Please design the bellows suction cup that lifts oily steel pressings on our robot gripper, at 5 to 60 °C. We need 50,000 a year, cheap enough to throw away when worn.

Take the holder's flat underside as datum; it is 30 mm across. An M6 hollow screw on the axis clamps the cup. Its head is 13.5 mm across, 6 mm high and flat on top, and that flat stops 4.7 mm below the datum. The head must stay clear of the pressing.

The pressing's face lies at most 40 mm below the datum, is at least 60 mm across and slopes by up to 10 degrees. The robot can press down by 7 mm. Hold about 55 N at 60 kPa vacuum, survive 70 kPa, and lift the pressing by at least 10 mm. Neighbouring holders are 70 mm away. A snagged pressing must pull off the lip before the cup leaves its screw.

Oil at up to 60 °C points to nitrile, and 50,000 a year pays for a steel compression mould. 

The hold is counted on the throat alone. It is 34.0 mm across, which gives π × 17.0² × 0.06 = 54 N. The 50 mm lip fits the face, thins to 0.7 mm at its edge and tilts about a rounded waist.

Above the waist, a 1.4 mm return cone folds up for the lift. With that fold alone, the cup would shorten at 60 kPa by about 13 mm, give or take 2 mm with the compound. On a slope the robot must press it by 5.5 mm first, which would leave a lift of 7.5 mm. That misses 10 mm by 2.5 mm, and by 4.5 mm with a stiff compound. So a second fold with the same walls sits 13 mm above the first. Shut, its walls and rounded root take up 2 × (1.4 + 0.8) = 4.4 mm, which leaves at least 8 mm of stroke. The lift on a slope is then about 13 + 8 − 5.5 = 15.5 mm, or 13.5 mm with a stiff compound.

A 54 mm rim band keeps each fold round. The shoulder grows from 2.2 mm at the upper rim to about 5.8 mm at the neck, to resist being turned inside out at 70 kPa; that needs a test, which must also show that the waist between the bands stays round.

The neck's web is 5.5 mm thick, so clamping it to 4.7 mm squeezes it by 15% and seals it. The bore is 7 mm, which leaves the head a 98 mm² seat against pull-through. A pocket 14 mm across and 7.5 mm deep sinks the head. 
The second fold also gives the reach. A pressing 40 mm below the datum is still 33 mm away after the 7 mm press. With one fold the clamped cup would be 32.2 mm high, so the lip would stop 0.8 mm short, and a slope needs 5.5 mm more. With two, free height is 46 mm, and 45.2 mm once clamped. The lip then touches 5.2 mm before the datum is down to 40 mm, and a slope takes only 0.3 mm of the robot's 7 mm.

Each further millimetre of press costs one of lift. On a slope, the robot should therefore press the cup by 5.5 to 9 mm, counted on the axis: at 9 mm, a stiff compound still lifts by 21 − 2 − 9 = 10 mm. The datum then stops 39.7 to 36.2 mm above the face there. The robot can't count from first touch, since the lip's high side touches up to 25 × tan 10° = 4.4 mm sooner.

The part in build123d (millimetres):

```python
"""Nitrile cup.

Heights count up from the lip's edge, at z = 0. The neck's top, at z = 46, meets the holder's underside.
"""

import math
from types import SimpleNamespace
from build123d import *

NECK_D = 25.5
NECK_CHAMFER = 1
RIM_LOW = 8.5  # underside of the lower rim band, the hoop that keeps its fold round
RIM_HIGH = 12.5  # top of the lower rim band
WAIST_Z = 4  # of the lower waist
FOLD_PITCH = RIM_LOW + RIM_HIGH - 2 * WAIST_Z  # 13, from each waist and rim band to the next; adds 8 of stroke
WAIST_R = 0.8  # root of the grooves above the lip and between the rim bands
CORNER_R = 0.5  # hollow corners under both rim bands, on top of the lower one and in the pocket, where rubber would crack
LIP_EDGE = 0.7  # thickness at the lip's edge; a thinner one doesn't fill in nitrile
LIP_LAND = 0.3  # flat under the edge, which touches the work first
LIP_ROOT = 1.5  # thickness at the lip's root
RETURN_WALL = 1.4  # the soft wall, which rolls up under vacuum
SHOULDER_LOW = 2.2  # the stiff wall, which carries side loads, at the upper rim band
FOLD_R = 1.2  # inside the fold
ROOF_R = 2  # between roof and shoulder
HEAD_PLAY = 0.5  # across the pocket, which sinks the head of the holder's M6 hollow screw, up to 6 high
WEB = 5.5  # seals when that head and the holder squeeze it to 4.7, by 15%
POCKET_LEAD_IN = 0.5  # for the head
BORE_LEAD_IN = 0.3  # for the screw's tip; small, since it comes off the head's seat
NITRILE = SimpleNamespace(lip_d=50, waist_d=37, rim_d=54, foot_d=49, neck_z=37.5, height=46, bore_d=7,
                          shoulder_high=5.8, roof_z=33, head_d=13.5, slant_stroke=5.5)


def tangent(point, centre, radius, side):
    """Where a line from point touches the circle about centre: on its upper (1) or lower (-1) side."""
    way = Vector(point) - centre
    turn = math.degrees(math.acos(radius / way.length))
    return centre + way.normalized().rotate(Axis.Z, side * turn) * radius


def crossing(a, way_a, b, way_b):
    """Where the line through a meets the line through b."""
    return a + way_a * ((b - a).cross(way_b).Z / way_a.cross(way_b).Z)


def corners(sketch, *points):
    """The sketch's vertices at these points."""
    return [sketch.vertices().sort_by_distance(point)[0] for point in points]


def groove(cup):
    """Centre of the waist's rounded root, and where the back of the lip and the return cone leave that root."""
    centre = Vector(cup.waist_d / 2 + WAIST_R, WAIST_Z)
    lip_root = tangent((cup.lip_d / 2, LIP_EDGE), centre, WAIST_R, -1)
    cone_root = tangent((cup.foot_d / 2, RIM_LOW), centre, WAIST_R, 1)
    return centre, lip_root, cone_root


def outside_section(cup):
    """Half section of the outside: lip, two folds with waist, return cone and rim band each, shoulder and neck."""
    centre, lip_root, cone_root = groove(cup)
    lip, rim, foot, neck = cup.lip_d / 2, cup.rim_d / 2, cup.foot_d / 2, NECK_D / 2
    pitch = Vector(0, FOLD_PITCH)
    band_root = tangent((foot, RIM_HIGH), centre + pitch, WAIST_R, -1)
    upper_low, upper_high = RIM_LOW + FOLD_PITCH, RIM_HIGH + FOLD_PITCH
    with BuildSketch() as section:
        with BuildLine():
            Polyline((0, cup.height), (0, 0), (lip, 0), (lip, LIP_EDGE), lip_root)
            RadiusArc(lip_root, cone_root, WAIST_R)
            Polyline(cone_root, (foot, RIM_LOW), (rim, RIM_LOW), (rim, RIM_HIGH), (foot, RIM_HIGH), band_root)
            RadiusArc(band_root, cone_root + pitch, WAIST_R)
            Polyline(cone_root + pitch, (foot, upper_low), (rim, upper_low), (rim, upper_high), (foot, upper_high),
                     (neck, cup.neck_z), (neck, cup.height), (0, cup.height))
        make_face()
        chamfer(corners(section, (neck, cup.height)), NECK_CHAMFER)
        fillet(corners(section, (foot, RIM_LOW), (foot, RIM_HIGH), (foot, upper_low)), CORNER_R)
    return Plane.XZ * section.face()


def room_section(cup):
    """Half section of the air's way: sealing face, two throats and folds, roof, head pocket and bore"""
    centre, _, cone_root = groove(cup)
    pitch = Vector(0, FOLD_PITCH)
    land = Vector(cup.lip_d / 2 - LIP_LAND, 0)
    up_lip = tangent(land, centre, WAIST_R + LIP_ROOT, -1) - land
    up_cone = (Vector(cup.foot_d / 2, RIM_LOW) - cone_root).normalized()
    in_cone = cone_root + up_cone.rotate(Axis.Z, 90) * RETURN_WALL
    foot, neck = Vector(cup.foot_d / 2, RIM_HIGH + FOLD_PITCH), Vector(NECK_D / 2, cup.neck_z)
    inward = (neck - foot).normalized().rotate(Axis.Z, 90)
    in_shoulder = foot + inward * SHOULDER_LOW
    up_shoulder = neck + inward * cup.shoulder_high - in_shoulder
    roof_z, seat_z = cup.roof_z, cup.height - WEB
    throat = crossing(land, up_lip, in_cone, up_cone)
    lower_fold = crossing(in_cone, up_cone, Vector(0, WAIST_Z + FOLD_PITCH / 2), Vector(1, 0))
    upper_throat = crossing(in_cone + pitch, up_cone, Vector(0, WAIST_Z + FOLD_PITCH), Vector(1, 0))
    fold = crossing(in_cone + pitch, up_cone, in_shoulder, up_shoulder)
    roof = crossing(in_shoulder, up_shoulder, Vector(0, roof_z), Vector(1, 0))
    pocket, bore = (cup.head_d + HEAD_PLAY) / 2, cup.bore_d / 2
    with BuildSketch() as section:
        with BuildLine():
            Polyline((0, 0), land, throat, lower_fold, upper_throat, fold, roof, (pocket, roof_z), (pocket, seat_z),
                     (bore, seat_z), (bore, cup.height), (0, cup.height), close=True)
        make_face()
        fillet(corners(section, throat, upper_throat), WAIST_R + RETURN_WALL)
        fillet(corners(section, lower_fold, fold), FOLD_R)
        fillet(corners(section, roof), ROOF_R)
        fillet(corners(section, (pocket, seat_z)), CORNER_R)
        chamfer(corners(section, (pocket, roof_z)), POCKET_LEAD_IN)
        chamfer(corners(section, (bore, seat_z)), BORE_LEAD_IN)
    return Plane.XZ * section.face()


cup = NITRILE

outside, room = outside_section(cup), room_section(cup)
with BuildPart() as part:
    revolve(outside, Axis.Z)
    revolve(room, Axis.Z, mode=Mode.SUBTRACT)

result = part.part
```
